We need the piece that joins the two front wings of a 100 kg drone inside its fuselage. Each wing hangs on a carbon tube in a bonded sleeve of 28 mm outside diameter. Take the point where the two tube axes meet, on the aircraft's middle plane, as datum. Both axes droop outward by 4.35°. The sleeves start 8.7 mm from the datum along their axes.

A flat plywood frame stands across the fuselage, its front face 20.1 mm behind the datum; the piece is held to it. The hull leaves 270 mm of width here.

At ultimate load each tube prises its socket up and down with 7 kN at the socket's two ends. The place is dry, with some condensation. We build 60 aircraft a year, one piece in each.

The two sockets must hold their angle and carry bending from wing to wing, so they are bored in one block. I mill it from 6061-T6. A welded pair of tubes would distort at exactly the angle that matters.

The arms follow the 4.35° droop and reach 130 mm each from the datum, which uses nearly the whole hull width: a longer socket means smaller prising forces. The bores are 28.2 mm, leaving 0.2 mm for epoxy, and stop 8.7 mm from the datum, so solid metal stays between them.

The arms are 33 mm high, with 2.4 mm of wall over and under the bore. The back is flat and 6 mm thick behind the bore, for bonding to the frame. At the bore's floor the section has 4,760 mm³. Even with the forces at the very ends of the 121 mm socket, 7 kN x 121 mm gives 178 MPa, against a yield of about 275. The upper and lower edges of both ends get a 1 mm radius.

The part in build123d (millimetres):

```python
"""Front carry block. Joins a wing pair's sleeves. Its two arms follow the dihedral, and its back lies on a frame."""

import math
from bisect import bisect
from dataclasses import dataclass
from functools import cache, cached_property
from build123d import *

BOND, PLAY = 0.1, 0.2  # epoxy line between bonded pieces; across a bonded tab or tube
SNUG = 0.03
DRAFT = 1.5  # degrees, where a moulding meets its parting
EDGE = 0.75  # half thickness of a trailing edge
HULL = [(0, 4, 472, 467, 463, 20), (4, 21, 485, 467, 452, 20), (15, 43, 501, 467, 438, 20), (35, 67, 520, 467, 421, 20),
        (60, 90, 538, 467, 405, 20), (100, 116, 561, 467, 388, 19), (150, 139, 584, 467, 376, 18), (220, 161, 610, 467, 367, 15),
        (300, 178, 633, 467, 363, 12), (500, 201, 674, 469, 359, 5), (800, 211, 702, 473, 357, 0), (1100, 206, 702, 477, 354, 0),
        (1400, 190, 682, 480, 351, 0), (1700, 167, 652, 483, 350, 0), (2000, 139, 622, 486, 358, 0), (2300, 111, 597, 488, 377, 0),
        (2590, 88, 578, 490, 402, 0)]
HULL_FULL = (0.58, 0.72)  # fullness of the section above and below the chine; 0.55 is an ellipse
UPPER = (0.1, 0.32, 0.6)
LOWER = (0.03, 0.14, 0.22)
FRONT_ROWS = [(90, 116, 850, 0.72), (170, 138, 800, 0.68), (235, 146, 725, 0.7), (300, 149, 605, 0.77), (350, 149, 520, 0.85),
              (400, 147, 460, 0.93), (450, 142, 423, 0.99), (500, 133, 403, 1), (550, 123, 388, 1), (600, 112, 373, 1), (900, 50, 283, 1),
              (1300, -31, 163, 1), (1600, -92, 73, 1), (1660, -101, 55, 1), (1700, -90, 43, 1), (1730, -62, 34, 1), (1750, -30, 28, 1),
              (1770, 9, 22, 1)]
BLEND, BLEND_SHARE = (26, 7), 0.7  # where a wing meets the fuselage: length and height; the share of a short stub that it may take
BOOM_X = 1035
SLEEVE_WALL = 1.5
CARRY_WALL = 2.5
CARRY_BORE = 8
STUB_GAP = 1.4
FRAME_T = 6
FRAMES = {"Nose frame": 229, "Gear frame": 361, "Power frame": 667, "Tank frame": 777, "Hatch arch": 1082, "Joint frame": 1465,
          "Bay frame": 1560, "Beam frame": 2024, "Tail frame": 2190, "Fin frame": 2415, "Firewall": 2504.5}


def sin(degrees):
    return math.sin(math.radians(degrees))


def cos(degrees):
    return math.cos(math.radians(degrees))


def tan(degrees):
    return math.tan(math.radians(degrees))


def faired(rows, x):
    """The row at x, on curves that pass through the given rows and never overshoot them."""
    k = min(max(bisect([r[0] for r in rows], x) - 1, 0), len(rows) - 2)
    step = rows[k + 1][0] - rows[k][0]
    t, out = (x - rows[k][0]) / step, []
    for i in range(1, len(rows[0])):
        rates = [(rows[j + 1][i] - rows[j][i]) / (rows[j + 1][0] - rows[j][0]) for j in (max(k - 1, 0), k, min(k + 1, len(rows) - 2))]
        p, q = (2 * a * b / (a + b) * step if a * b > 0 else 0 for a, b in zip(rates, rates[1:]))
        out.append((1 + 2 * t) * (1 - t) ** 2 * rows[k][i] + t * (1 - t) ** 2 * p + t * t * (3 - 2 * t) * rows[k + 1][i] + t * t * (t - 1) * q)
    return out


def steepness(rows, x):
    """For each column, how much thicker a wall is across the section than square to the surface."""
    return [math.hypot(1, b - a) for a, b in zip(faired(rows, x - 0.5), faired(rows, x + 0.5))]


def spread(a, b, count):
    """Stations from a to b, closer together at both ends."""
    return [a + (b - a) * (1 - cos(180 * k / count)) / 2 for k in range(count + 1)]


def steps(a, b, count):
    return [a + (b - a) * k / count for k in range(count + 1)]


def solve(f, lo, hi):
    """Where f changes its sign between lo and hi."""
    rising = f(hi) > f(lo)
    for _ in range(30):
        mid = (lo + hi) / 2
        lo, hi = (lo, mid) if (f(mid) > 0) == rising else (mid, hi)
    return lo


def bezier(poles, t):
    return tuple(sum(w * p[i] for w, p in zip(((1 - t) ** 3, 3 * t * (1 - t) ** 2, 3 * t * t * (1 - t), t ** 3), poles)) for i in (0, 1))


def hull_poles(y, wall=0):
    """Poles (x, z) of the fuselage's upper and lower quarter at y, from the parting to the chine, a wall's thickness inside the skin."""
    (w, top, chine, belly, lean), slant = faired(HULL, y), steepness(HULL, y)
    w, top, belly = w - wall * slant[0] / cos(lean), top - wall * slant[1], belly + wall * slant[3]
    start = -0.5 * bool(wall)
    return [[(start, z), (full * w, z - math.copysign(full * w * tan(DRAFT), z - chine)),
             (w - min(full * abs(z - chine), 0.5 * w) * tan(lean), chine + full * (z - chine)), (w, chine)] for z, full in zip((top, belly), HULL_FULL)]


def hull_x(y, z, wall=0):
    """Half width of the fuselage at that height."""
    upper, lower = hull_poles(y, wall)
    poles = upper if z > upper[3][1] else lower
    return bezier(poles, solve(lambda t: bezier(poles, t)[1] - z, 0, 1))[0]


def skin_height(rows, shape, x, y, wall=0):
    """Height of a wing's or fin's skin over its chord plane; with a wall, of the skin's inner face."""
    nose, tail, share = faired(rows, x)
    chord, (high, peak, straight) = tail - nose, shape
    bend = high * share / ((straight - peak) * (2 - straight - peak))

    def outer(d):
        s = max(d, 0) / chord
        if s < peak:
            return (EDGE + high * share * chord) * (1 - (1 - s / peak) ** 2) ** 0.56
        return EDGE + chord * (high * share - bend * (s - peak) ** 2 if s < straight else 2 * bend * (straight - peak) * (1 - s))
    sweep = steepness(rows, x)[0]
    return min(outer(y - nose + wall * sweep * sin(a)) - wall * cos(a) for a in range(-90, 30, 6)) if wall else outer(y - nose)


def aerofoil(rows, shape, start, end, wall=0, count=44):
    """One side of a wing or fin, along x and above z = 0, or the room inside it."""
    def section(x):
        nose, tail, _ = faired(rows, x)
        if wall:
            nose, tail = nose + wall * steepness(rows, x)[0], solve(lambda y: skin_height(rows, shape, x, y, wall) + 0.5, (nose + tail) / 2, tail)
        ys = [nose + (tail - nose) * (1 - cos(90 * k / 18)) for k in range(19)]
        points = [(x, nose, -0.5 * bool(wall)), *((x, y, skin_height(rows, shape, x, y, wall)) for y in ys[1:])]
        rim = [points[-1], points[0]] if wall else [points[-1], (x, tail, 0), points[0]]
        return Wire([Edge.make_spline(points, parameters=list(range(19))), *(Edge.make_line(a, b) for a, b in zip(rim, rim[1:]))])
    return Solid.make_loft([section(x) for x in spread(start, end, count)])


def hollow_to(rows, shape, wall):
    """The station at which the tip becomes solid."""
    return solve(lambda x: (r := faired(rows, x))[2] * shape[0] * (r[1] - r[0]) + EDGE - wall - 0.6, rows[-6][0], rows[-1][0] - wall)


@dataclass(frozen=True, eq=False)
class Wing:
    """A left wing. Its sizes are in its own frame: x along the span, y aft, z square to the chord plane."""
    name: str
    rows: list
    pivot: tuple  # y and z at which the chord plane crosses the aircraft's middle
    dihedral: float
    incidence: float
    root: int  # the seam
    fairing_joint: int  # y
    spar: tuple  # y at the root rib, then x and y of its outer end
    caps: int  # x at which the spar's caps end
    joiner: tuple  # y, z, diameter, outer end
    joiner_bore: int
    ferrule_wall: float
    carry: int  # length of the block that joins the pair
    locks: tuple  # y of the two root pins
    plug: int  # y of the root connector
    windows: tuple  # from and to, of the root ribs' lightening holes
    ribs: tuple  # x of the ribs behind the spar
    flaps: tuple  # for each control surface: x of its inner end, x of its servo
    flap_length: int
    boom_screw: int  # y in the aircraft
    boom_plug: int
    hardpoint: float  # z of its underside

    @cached_property
    def place(self):
        return Pos(0, *self.pivot) * Rot(0, -self.dihedral, 0) * Rot(-self.incidence, 0, 0) * Pos(0, -self.pivot[0], 0)

    def point(self, x, y, z=0):
        return (self.place * Pos(x, y, z)).position

    def own(self, point):
        return (self.place.inverse() * Pos(point)).position

    def height(self, up, x, y, wall=0):
        return up * skin_height(self.rows, UPPER if up > 0 else LOWER, x, y, wall)

    @cache
    def body(self, up, wall=0):
        """The upper (1) or lower (-1) half from the root to the tip, or the room inside it."""
        shape = UPPER if up > 0 else LOWER
        half = aerofoil(self.rows, shape, self.root - 15 - wall, hollow_to(self.rows, shape, wall) if wall else self.rows[-1][0], wall)
        return half if up > 0 else half.mirror(Plane.XY)

    def outline(self, x, wall=0):
        """Points round the section at x, or round the room in it: from the trailing edge over the top and the nose, and back underneath."""
        nose, tail, _ = faired(self.rows, x)
        if wall:
            nose, tail = nose + wall * steepness(self.rows, x)[0], solve(lambda y: self.height(1, x, y, wall) - self.height(-1, x, y, wall) - 2 * EDGE, (nose + tail) / 2, tail)
        ys = [nose + (tail - nose) * (1 - cos(90 * k / 14)) for k in range(1, 15)]
        return [*(Vector(x, y, self.height(1, x, y, wall)) for y in ys[::-1]), Vector(x, nose, 0), *(Vector(x, y, self.height(-1, x, y, wall)) for y in ys)]

    def off_hull(self, point):
        """How far a point stands out from the fuselage's side."""
        x, y, z = self.point(*point)
        return x - hull_x(y, z)

    def fairing(self, wall=0):
        """The wing from inside the fuselage out to the root seam, swelling into a blend all round; or the room inside it."""
        end = self.root - STUB_GAP
        lengths = [min(BLEND[0], BLEND_SHARE * self.off_hull(p)) for p in self.outline(end)]

        def section(x):
            points, swollen = self.outline(x, wall), []
            for k, (p, length) in enumerate(zip(points, lengths)):
                along = sum(((b - a).normalized() for a, b in zip(points[max(k - 1, 0):k + 1], points[max(k, 1):k + 2])), Vector()).normalized()
                depth = min(max(1 - (self.off_hull(p) + wall) / length, 0), 2)
                swollen.append(p + Vector(0, along.Z, -along.Y) * BLEND[1] * length / BLEND[0] * (depth ** 2 if depth < 1 else 2 - (2 - depth) ** 2))
            upper, lower = swollen[0], swollen[-1]
            return Wire([Edge.make_spline(swollen, parameters=list(range(len(swollen)))),
                         Edge.make_three_point_arc(lower, (upper + lower) / 2 + Vector(0, 0.4 * (upper - lower).length, 0), upper)])
        return Solid.make_loft([section(x) for x in steps(self.rows[0][0], end, 22)])

    def under_saddle(self):
        """The whole section at the boom, grown by the bond line, in the aircraft's frame."""
        def section(x):
            nose, tail, _ = faired(self.rows, x)
            ys = [nose + (tail - nose) * (1 - cos(90 * k / 18)) for k in range(1, 19)]
            upper, lower = ([(x, y - SNUG, self.height(up, x, y) + up * SNUG) for y in ys] for up in (1, -1))
            points = [*upper[::-1], (x, nose - 2 * BOND, 0), *lower]
            return Wire([Edge.make_spline(points, parameters=list(range(37))), Edge.make_line(points[-1], points[0])])
        return self.place * Solid.make_loft([section(x) for x in steps(BOOM_X - 45, BOOM_X + 45, 4)])


FRONT = Wing("front", FRONT_ROWS, pivot=(200, 483), dihedral=-4.35, incidence=5.5, root=235, fairing_joint=448, spar=(285, 1640, -40), caps=1450, joiner=(205, 9.5, 25, 488),
             joiner_bore=20, ferrule_wall=1.5, carry=260, locks=(372, 455), plug=326, windows=((228, 274), (388, 439), (471, 530), (536, 590)),
             ribs=(1064, 1350, 370, 492, 790), flaps=((510, 640),), flap_length=440, boom_screw=122, boom_plug=160, hardpoint=414.5)


def across(place, axis="x"):
    """The mirror image of a place on the aircraft's other side, for a piece that is symmetric along that axis of its own."""
    plane, flip = Plane(place), lambda v: Vector(-v.X, v.Y, v.Z)
    return Plane(flip(plane.origin), x_dir=flip(plane.x_dir) * (-1 if axis == "x" else 1), z_dir=flip(plane.z_dir) * (-1 if axis == "z" else 1)).location


def pairs(places, axis="x"):
    return [p for place in places for p in (place, across(place, axis))]


def profile(corners, radius=0):
    face = Face(Wire.make_polygon(corners))
    return face.fillet_2d(radius, face.vertices()) if radius else face


def carry_middle(wing):
    """Where the axes of a wing pair's joiners meet."""
    y, z = wing.joiner[:2]
    return wing.point(solve(lambda x: wing.point(x, y, z).X, -10, 10), y, z)


def carry_bore(wing):
    """The floor of the block's left bore, with z pointing out of it."""
    return Pos(-carry_middle(wing)) * wing.place * Pos(CARRY_BORE, *wing.joiner[:2]) * Rot(0, 90, 0)


wing = FRONT

half, back = wing.joiner[2] / 2 + SLEEVE_WALL + CARRY_WALL, FRAMES["Nose frame" if wing is FRONT else "Beam frame"] - FRAME_T / 2 - carry_middle(wing).Y
along, up = Vector(cos(wing.dihedral), sin(wing.dihedral)), Vector(-sin(wing.dihedral), cos(wing.dihedral))
arm = [(0, -half / up.Y), *(tuple(along * wing.carry / 2 + up * s * half)[:2] for s in (-1, 1)), (0, half / up.Y)]
with BuildPart() as block:
    with BuildSketch(Plane.XZ.offset(half)) as outline:
        add(profile(arm + [(-x, z) for x, z in arm[2:0:-1]]))
        fillet([v for v in outline.vertices() if abs(v.X) > 1], 1)
    extrude(amount=-half - back)
    with Locations(*pairs([carry_bore(wing)])):
        Cylinder((wing.joiner[2] + 2 * SLEEVE_WALL + PLAY) / 2, wing.carry, align=(Align.CENTER, Align.CENTER, Align.MIN), mode=Mode.SUBTRACT)

result = block.part
```
